- This part closes the gap between a conveyor's sliding deck and its tail pulley, so that no finger enters from above.
- Datum: the pulley's axis; x toward the deck, z up.
- Pulley: 101.6 mm in diameter, 100.2 mm at its ends, 496 mm long. The gap to it may be 5 mm at most (EN 619).
- Belt underside: z = 50.8 mm.
- Deck: its edge is at x = 102 mm and its underside at z = 48.1 mm, flat over 497 mm of width. For belt tensioning, the pulley moves 10 mm toward the deck and 20 mm away from it.
- Two plates travel with the pulley, their inner faces 508 mm apart. Each has clearance holes for M6 at x = 52 and 78 mm, z = 22 mm.
- Pulley and deck carry the cases; this part takes only a hand's push.
- Dry, dusty; 60 a year.

A fixed filler would leave a gap of about 25 mm at the end of the travel, so this one rides on the pulley's plates. It is a shallow channel of 3.04 mm steel, laser-cut and folded. Its two sides fit between the plates, and M6 threads tapped straight into them need no loose nuts.

The top starts 31 mm from the axis. Its lower edge then stands 3.7 mm from the pulley, and 4.4 mm at the tapered ends. It lies 3 mm below the belt.

The full-width body stops at 90 mm, which leaves 2 mm to the deck at the innermost setting. A tongue 488 mm wide continues to 135 mm and slides 0.3 mm under the deck. It overlaps by 43 mm at one end of the travel and still by 13 mm at the other.

CAD program (CadQuery, mm):

```python
"""Tail filler. Closes the tail pulley's nip from above. It rides on the take-up plates, and its tongue slides under the pan; origin on the pulley's axis."""

import cadquery as cq

GAUGE_12 = 2.66
GAUGE_11 = 3.04
BEND_R = {GAUGE_12: 2.7, GAUGE_11: 4}
PULLEY_D = 101.6
BED_W = 508
PULLEY_R, SIDE_Y = PULLEY_D / 2, BED_W / 2
DECK_TONGUE = (806, 244)
FILLER_X, FILLER_TONGUE, FILLER_FOOT, FILLER_PLAY, FILLER_SCREWS = (31, 90), 135, 10, 0.3, [(52, 22), (78, 22)]  # from the tail pulley's axis
FILLER_TOP = PULLEY_R - GAUGE_12 - FILLER_PLAY


def bent(width, top, radius):
    """Block on the filler's foot, with its upper long edges rounded."""
    return (
        cq.Workplane("XY", origin=(near, 0, FILLER_FOOT))
        .box(far - near, width, top - FILLER_FOOT, centered=(False, True, False))
        .edges("|X and >Z")
        .fillet(radius)
    )


near, far = FILLER_X
outside = bent(BED_W, FILLER_TOP, BEND_R[GAUGE_11] + GAUGE_11)
inside = bent(BED_W - 2 * GAUGE_11, FILLER_TOP - GAUGE_11, BEND_R[GAUGE_11])
tongue = cq.Workplane("XY", origin=(far, 0, FILLER_TOP - GAUGE_11)).box(
    FILLER_TONGUE - far, 2 * DECK_TONGUE[1], GAUGE_11, centered=(False, True, False)
)
screws = cq.Workplane("XZ").pushPoints(FILLER_SCREWS).circle(6 / 2).extrude(SIDE_Y + 1, both=True)

result = outside.cut(inside).union(tongue).cut(screws)
```
